- Job: keep a motor lead off a belt pulley that spins beneath it at up to 3,000 rpm, inside a robot's forearm.
- Datum: the pulley's upper face, on its axis.
- Pulley and belt: 39.8 mm across the belt's back.
- Aluminium tube through the pulley, fixed to the wrist and turning with it: a knurled end of 17.6 mm diameter, from a shoulder at 0.8 mm to the tube's end at 4.5 mm. The part is held here alone. The lead comes out of the tube and bends away over the pulley.
- A cover lies 4 mm above the datum outside a 33 mm circle, and higher inside it.
- Up to 60 °C beside the drive. 300 a year, fitted last, by hand.

A lead will rub on this part as the wrist moves, so I want a smooth, slippery plastic with no sharp edge: acetal, turned from bar in one chucking.

The disc is 41 mm across, which covers the belt's back by 0.6 mm all round. Its rim is only 1.5 mm thick and ends 2.3 mm above the pulley, well under the cover. Toward the middle it rises in a slope to 3.7 mm, the full length of the knurl, so that the press has all the grip available and the lead meets no step. The lead bends away across the rim's upper corner, which would be a sharp edge of about 96° if left plain, so it is rounded to 0.5 mm. Below the rounding the rim keeps its full 41 mm.

The bore is 17.4 mm, a press of 0.2 mm. Acetal grows more than aluminium: from 20 to 60 °C the fit loses about 87 × 10⁻⁶ × 17.5 × 40 = 0.06 mm. Some 0.14 mm of the nominal press is left, and no screw or glue is needed.

The model, in build123d:

```python
"""Liner cap. z = 0 is its underside, which sits on the tube's shoulder, 0.8 mm above the pulley's upper face."""

from build123d import *

def turned(points, on=Plane.XY):
    """A profile of (radius, height) or (radius, height, corner radius) revolved about the plane's normal."""
    section = Plane(on.origin, on.x_dir, -on.y_dir)
    face = Face(Wire.make_polygon([section.from_local_coords(p[:2]) for p in points]))
    for p in points:
        if len(p) > 2:
            face = face.fillet_2d(p[2], [face.vertices().sort_by_distance(section.from_local_coords(p[:2]))[0]])
    return Solid.revolve(face, 360, Axis(on.origin, on.z_dir))


def cut(*features):
    add([cutter for feature in features for cutter in feature.cutters()], mode=Mode.SUBTRACT)


def lathe_piece(outside, inside, *holes):
    with BuildPart() as piece:
        add(turned(outside + inside[::-1]))
        if holes:
            cut(*holes)
    return piece.part


LINER_CAP = (41, 3.7, 1.5)  # diameter, height, rim: pressed on the liner's end, it covers the pulley that spins under the lead
LINER_KNURL, ACETAL_PRESS = 17.6, 0.2  # the cap's seat is knurled, and ends at a shoulder that keeps the cap off the pulley; the press outlasts the acetal's growth when warm


def liner_cap_profiles():
    """Outside and inside, from the top down."""
    (outside, height, rim), r = LINER_CAP, (LINER_KNURL - ACETAL_PRESS) / 2
    return [(r + 1, height), (r + 6, rim + 0.6), (outside / 2, rim, 0.5), (outside / 2, 0)], [(r, height), (r, 0)]  # the lead bends away over the rounded corner


result = lathe_piece(*liner_cap_profiles())
```
